Four upright screws raise a robot's load table by 60 mm, with 2 mm of overrun at each end. Each turns at 250 rpm, should raise its nut at about 20 mm/s, and must hold without power. Measured up from the screw's foot, a thrust bearing of 20 mm bore fills 0 to 14 mm, a pinion of 25 mm bore lies at 18 to 38 mm with an 8 × 7 × 18 mm key, and a ball bearing of 25 mm bore lies at 48.5 to 60.5 mm. Pinion and upper bearing go on from the top, with a 10.5 mm spacer between them; a cap over the bearing's outer ring takes the upward load. The bronze nut is 45 mm long; its lower end is at 94 mm when the table is down. The worst screw carries 5 kN down or 2.5 kN up, and takes 9 N m while lifting. Nothing may stand higher than 208 mm. We make 600 screws a year, greased and indoors.

20 mm/s at 250 rpm calls for a lead of about 5 mm. Pinion and bearing must slide over the thread, so it has to be smaller than their 25 mm bore. Tr 24 × 5 meets both. Its lead angle of 4.2° holds the load at a greased friction of 0.1. Below 0.07 it would run back, and shaking can bring that about while the robot drives. The lift motor's spring brake then holds: 2.4 N m × 12 = 29 N m at the gears, against 4 × 4 = 16 N m from four screws at 5 kN without any friction.

The screw is turned from C45. Only the two journals are ground, 0.012 mm oversize, so that the turning rings sit tight. A 30 mm collar from 14 to 18 mm separates them: the thrust bearing bears on its underside and the pinion on its top.

The weakest section is the 18 mm thread relief. It sees 5,000 / 254 = 20 MPa from the load and 8 MPa of shear from the torque.

The thread runs from 86 to 201 mm. At normal full height the nut reaches 199 mm, so it keeps practically its whole engagement. A 3 mm chamfer at the top starts the nut. The keyseat is 4 mm deep, centred on the pinion.

The part in build123d (millimetres):

```python
"""Lift screw, drawn where it stands in the robot: its foot is at z = 24, so take 24 off any height here to measure from the foot."""

import math
from functools import cache
from build123d import *

GEAR_Z, GEAR_W = 42, 20
THRUST_BEARING = (20, 47, 14)
THRUST_Z = 24
NECK_BEARING, SHIM = (25, 47, 12), (37, 47, 0.5)  # bearing 6005, DIN 988 shim
LEAD = 5
THREAD_D = 24
THREAD_ROOT = 18.5
FLANK_ANGLE = 30
THREAD_PLAY = 0.15
COLLAR_D, RELIEF_Z, THREAD_Z, SCREW_TOP = 30, 100, 110, 225
LIFT_KEY = (8, 7, 18, 4, 3.3)
LID_Z = 70
LID_T = 15
LID_TOP = LID_Z + LID_T
NECK_Z = LID_TOP - SHIM[2] - NECK_BEARING[2]
BREAK = 0.5
JOURNAL = 0.012


def outline(corners):
    """A face through corners (x, y) or (x, y, radius)."""
    with BuildSketch() as face:
        Polygon(*[c[:2] for c in corners], align=None)
        for c in corners:
            if len(c) > 2 and c[2] > 0:
                fillet(face.vertices().sort_by_distance(c[:2])[0], c[2])
    return face.sketch


def turned(profile):
    """A half section from corners (diameter, z) or (diameter, z, chamfer)."""
    points = []
    for k, c in enumerate(profile):
        before, here, after = (Vector(p[0] / 2, p[1]) for p in (profile[k - 1], c, profile[(k + 1) % len(profile)]))
        points += [here + (p - here).normalized() * c[2] for p in (before, after)] if len(c) > 2 else [here]
    return Plane.XZ * outline([(p.X, p.Y) for p in points])


def thread_turn(inner, outer, wide_outside):
    """One turn of a trapezoidal groove between two diameters, starting on +x at z = 0."""
    middle = (THREAD_D - LEAD / 2) / 2
    half = lambda r: (LEAD / 2 + THREAD_PLAY) / 2 + (r - middle) * math.tan(math.radians(FLANK_ANGLE / 2)) * (1 if wide_outside else -1)
    a, b = inner / 2, outer / 2
    with BuildPart() as turn:
        with BuildLine() as path:
            Helix(LEAD, LEAD, middle)
        sweep(Plane.XZ * outline([(a, -half(a)), (b, -half(b)), (b, half(b)), (a, half(a))]), path.line, is_frenet=True)
    return turn.part


CUP_TOP = THRUST_Z + THRUST_BEARING[2]
JOURNAL_TOP = NECK_Z + NECK_BEARING[2] + 2
KEY_Z = GEAR_Z + GEAR_W / 2


@cache
def lift_screw_blank():
    foot, neck, relief = THRUST_BEARING[0] + JOURNAL, NECK_BEARING[0] + JOURNAL, THREAD_ROOT - 0.5
    with BuildPart() as blank:
        revolve(turned([(0, THRUST_Z), (foot, THRUST_Z, BREAK), (foot, CUP_TOP), (COLLAR_D, CUP_TOP), (COLLAR_D, GEAR_Z), (neck, GEAR_Z), (neck, JOURNAL_TOP - 1), (THREAD_D, JOURNAL_TOP),
                        (THREAD_D, RELIEF_Z), (relief, RELIEF_Z), (relief, THREAD_Z), (THREAD_D, THREAD_Z), (THREAD_D, SCREW_TOP, 3), (0, SCREW_TOP)]))
    return blank.part


def key_seat(key, shaft_d, z):
    with BuildSketch(Plane.YZ.offset(shaft_d / 2 - key[3])) as seat:
        with Locations((0, z)):
            SlotOverall(key[2], key[0], rotation=90)
    return seat.sketch


@cache
def make_lift_screw():
    groove = thread_turn(THREAD_ROOT, THREAD_D + 0.6, wide_outside=True)
    with BuildPart() as screw:
        add(lift_screw_blank())
        for z in range(THREAD_Z - LEAD, SCREW_TOP + LEAD, LEAD):
            add(Pos(0, 0, z) * groove, mode=Mode.SUBTRACT)
        extrude(key_seat(LIFT_KEY, NECK_BEARING[0], KEY_Z), LIFT_KEY[1], mode=Mode.SUBTRACT)
    return screw.part


result = make_lift_screw()
```
